The upper shell of a hand-held remote control, used outdoors with gloves and sometimes dropped; 1,500 a year. Measured from the middle of the face and up from the seam, it fits inside the lower shell's rim, 133.2 × 54.2 mm inside with bowed ends. It holds a 1 mm rubber key mat and a 98 × 43 mm circuit board, whose lower face is pressed up to 2.1 mm by posts; both have 2.7 mm locating holes at (±45, 0). Five 13.5 mm keys at (±30, ±11.7) and (11.5, 0) rise 2.9 mm above the mat, and a 21 × 5 mm lamp window at (0, -12) rises 2.25 mm. A 104 × 46 × 0.25 mm printed foil covers the key field, and 2.2 mm tapping screws come from below at (±57.5, ±12).

ABS takes a fall and suits a small mould, so the shell is injection-moulded with 2 mm walls and 4 degrees of draft on its sides.

The wall over the mat follows from the lamp window: 2 mm of plastic and 0.25 mm of foil bring the surface level with it. The keys then stand 0.65 mm proud, enough to feel through a glove.

The foil lies in a bed 6.3 mm above the seam, while the cheeks at both ends rise to 9.1 mm. Dropped on its face on flat ground, the handset lands on the cheeks and no key is pressed. The bed's ends slope up to them, so dirt wipes out.

Key holes are 14.1 mm, leaving 0.3 mm all round. Two 2.5 mm pins locate mat and board together. Four 5 mm bosses with 1.7 mm pilot holes take the screws from below, so the face shows none.

CAD program (FreeCAD, mm):

```python
"""Handset front."""

import math

import FreeCAD as App
import Part
from FreeCAD import Vector

SIDES = (-1, 1)
DRAFT = 1
HANDSET = (136, 57)
HANDSET_CORNER_X = 62
HANDSET_CORNER_R = 5
HANDSET_WALL = 2
HANDSET_FRONT = 9.1
HANDSET_DRAFT = 4
HANDSET_STEP = 1.5
HANDSET_CROWN = 130
HANDSET_EDGE = 2
KEY_FOIL, KEY_FLOOR, KEY_BEVEL = (104, 46), 6.3, 35
KEYS, KEY_D = ((-30, 11.7), (-30, -11.7), (30, 11.7), (30, -11.7), (11.5, 0)), 13.5
GAUGE, GAUGE_AT = (21, 5), (0, -12)
KEY_BOARD_T = 1.2
MAT_T = 1
KEY_PIN_X = 45
KEY_PIN_D = 2.5
HANDSET_SCREWS = (115, 24)
MAT_Z = KEY_FLOOR - HANDSET_WALL - MAT_T


def tan(degrees):
    return math.tan(math.radians(degrees))


def discs(d, height, z=0, at=((0, 0),)):
    """Cylinders that stand at height z."""
    return [Part.makeCylinder(d / 2, height, Vector(x, y, z)) for x, y in at]


def trough(width, depth, z, height, bevel):
    """A block whose ends lean outwards from its floor at height z."""
    low = width / 2
    high = low + height * tan(bevel)
    y = -depth / 2
    profile = Part.makePolygon([
        Vector(-low, y, z),
        Vector(low, y, z),
        Vector(high, y, z + height),
        Vector(-high, y, z + height),
        Vector(-low, y, z),
    ])
    return Part.Face(profile).extrude(Vector(0, depth, 0))


def both_sides(*points):
    return [(side * x, y) for x, y in points for side in SIDES]


def corners(width, height):
    return both_sides((width / 2, height / 2), (width / 2, -height / 2))


def handset_outline(inset=0.0, z=0.0):
    x, y = HANDSET_CORNER_X, HANDSET[1] / 2
    bulge = HANDSET[0] / 2 - x
    end_r = (y**2 + bulge**2) / (2 * bulge)
    end_x = HANDSET[0] / 2 - end_r

    # centre of the rounded corner, and the direction in which it meets the curved end
    corner_y = y - HANDSET_CORNER_R
    corner_x = end_x + math.sqrt((end_r - HANDSET_CORNER_R) ** 2 - corner_y**2)
    meet = math.atan2(corner_y, corner_x - end_x)
    middle = (meet + math.pi / 2) / 2

    r = HANDSET_CORNER_R - inset
    top_y = corner_y + r
    mid_x, mid_y = corner_x + r * math.cos(middle), corner_y + r * math.sin(middle)
    meet_x, meet_y = corner_x + r * math.cos(meet), corner_y + r * math.sin(meet)

    edges = []
    for side in (1, -1):
        points = [
            Vector(side * px, side * py, z)
            for px, py in (
                (corner_x, -top_y),
                (mid_x, -mid_y),
                (meet_x, -meet_y),
                (HANDSET[0] / 2 - inset, 0),
                (meet_x, meet_y),
                (mid_x, mid_y),
                (corner_x, top_y),
                (-corner_x, top_y),
            )
        ]
        edges += [
            Part.Arc(*points[0:3]).toShape(),
            Part.Arc(*points[2:5]).toShape(),
            Part.Arc(*points[4:7]).toShape(),
            Part.LineSegment(points[6], points[7]).toShape(),
        ]
    return Part.Wire(edges)


def handset_block(inset, z, height):
    """The outline drawn up from height z, with draft."""
    return Part.makeLoft([
        handset_outline(inset, z),
        handset_outline(inset + height * tan(HANDSET_DRAFT), z + height),
    ], True, True)


def gauge_window(grow, z, height):
    width, depth = GAUGE[0] + grow, GAUGE[1] + grow
    box = Part.makeBox(width, depth, height, Vector(GAUGE_AT[0] - width / 2, GAUGE_AT[1] - depth / 2, z))
    return box.makeFillet(2.4, [e for e in box.Edges if e.BoundBox.ZLength > height / 2])


def crown(inset):
    """All that lies under the front's face, which is curved from top to bottom."""
    solid = Part.makeCylinder(HANDSET_CROWN - inset, 2 * HANDSET[0])
    # turned about y, so that the cylinder's seam lies at the bottom
    solid.Placement = App.Placement(
        Vector(-HANDSET[0], 0, HANDSET_FRONT - HANDSET_CROWN),
        App.Rotation(Vector(0, 1, 0), 90),
    )
    return solid


def handset_front_outside():
    below = KEY_FLOOR - HANDSET_WALL - 0.5
    shell = handset_block(HANDSET_STEP, 0, HANDSET_FRONT + 1).common(crown(0))
    face = max(shell.Faces, key=lambda f: f.CenterOfMass.z)
    shell = shell.makeFillet(HANDSET_EDGE, face.Edges)
    # the foil's bed slopes up to the cheeks
    shell = shell.cut(trough(KEY_FOIL[0] + 0.6, KEY_FOIL[1] + 0.6, KEY_FLOOR, HANDSET_FRONT, KEY_BEVEL))
    shell = shell.cut(discs(KEY_D + 0.6, HANDSET_FRONT, below, KEYS))
    return shell.cut(gauge_window(0.4, below, HANDSET_FRONT))


def handset_front_room():
    screws = corners(*HANDSET_SCREWS)
    height = HANDSET_FRONT + 1
    room = handset_block(HANDSET_STEP + HANDSET_WALL, -1, height).common(crown(HANDSET_WALL))
    room = room.cut(trough(KEY_FOIL[0] + 4, HANDSET[1], KEY_FLOOR - HANDSET_WALL, HANDSET_FRONT, 25))
    room = room.cut([
        Part.makeCone(2.5, 2.5 + height * tan(DRAFT), height, Vector(x, y, -1))
        for x, y in screws
    ])
    room = room.fuse(discs(1.7, HANDSET_FRONT - HANDSET_WALL + 0.5, -1, screws))
    return room.cut(discs(KEY_PIN_D, HANDSET_FRONT, MAT_Z - KEY_BOARD_T - 0.5, both_sides((KEY_PIN_X, 0))))


result = handset_front_outside().cut(handset_front_room()).removeSplitter()
Part.show(result)
```
